A ground glass sleeve, 12.97 mm outside, 10 mm inside and 15 mm long, runs dry as the piston of a small hot-air engine, in a 13 mm glass bore. The insert closes that sleeve and joins it to a connecting rod 0.8 mm thick, with an end 4 mm across on a 2.005 mm pin, 8 mm long. With the sleeve's rod-side end as datum, the pin's axis lies 2.5 mm inside. The rod swings 5.4° each way. The insert may stand out up to 2 mm on the rod side and not at all at the other end. It holds 0.25 bar, carries 4 N each way, gets warm, and must not strain the glass or touch the bore. 10,000 are needed yearly.

Glass must not be press-fitted, so the insert is 9.9 mm across in the 10 mm sleeve, and adhesive joins them. The 0.1 mm of play also lets the aluminium grow as it warms.

Two lands centre the sleeve. Between them a groove 9 mm across and 6 mm long holds silicone adhesive, which bonds and seals away from the ground outer face. A flange 11.5 mm across and 1 mm thick stops the sleeve and stays clear of the 13 mm bore.

The rod enters a slot 1.2 mm wide and 6.5 mm deep from the flange's face, 5.5 mm of it inside the sleeve. This ends 1.5 mm short of the groove, which helps to keep adhesive out of the joint. The pin presses into a 2 mm cross hole, with its ends almost 1 mm below the land's surface, clear of the glass.

The part is 6061, with lands, flange and groove turned in one chucking so that they run true, then cross-drilled, reamed to 2 mm so that the hole grips the pin, and slotted.

The part in CadQuery (millimetres):

```python
"""Piston insert. Two lands centre the glass, which stops on the flange at z = 0."""

import cadquery as cq

PIN_D = 2
SLOT_W, SLOT_DEPTH, SLOT_PIN = 1.2, 5.5, 2.5  # the piston's slot
EDGE = 0.3
BORE = 13
PISTON_BORE = 10
PISTON_L = 15
INSERT_D, INSERT_FLANGE_D, INSERT_FLANGE_L = PISTON_BORE - 0.1, 11.5, 1  # the play lets it grow warm inside the glass
BED_D, BED_L, BED_AT = 9, 6, 7  # groove for the adhesive


def fork_room(pin_hole):
    """The slot and the cross hole for a connecting rod's small end."""
    slot = cq.Workplane("XY").box(SLOT_W, BORE, 2 * SLOT_DEPTH)
    pin = cq.Workplane("YZ", origin=(0, 0, SLOT_PIN)).circle(pin_hole / 2).extrude(BORE / 2, both=True)
    return slot.union(pin)


def sleeve(d, bore, length):
    return cq.Workplane("XY").circle(d / 2).circle(bore / 2).extrude(length)


insert = (
    cq.Workplane("XY")
    .circle(INSERT_D / 2)
    .extrude(PISTON_L)
    .union(cq.Workplane("XY").circle(INSERT_FLANGE_D / 2).extrude(-INSERT_FLANGE_L))
    .faces("<Z or >Z")
    .edges()
    .chamfer(EDGE)
    .cut(sleeve(PISTON_BORE, BED_D, BED_L).translate((0, 0, BED_AT)))
    .cut(fork_room(PIN_D))
)

result = insert
```
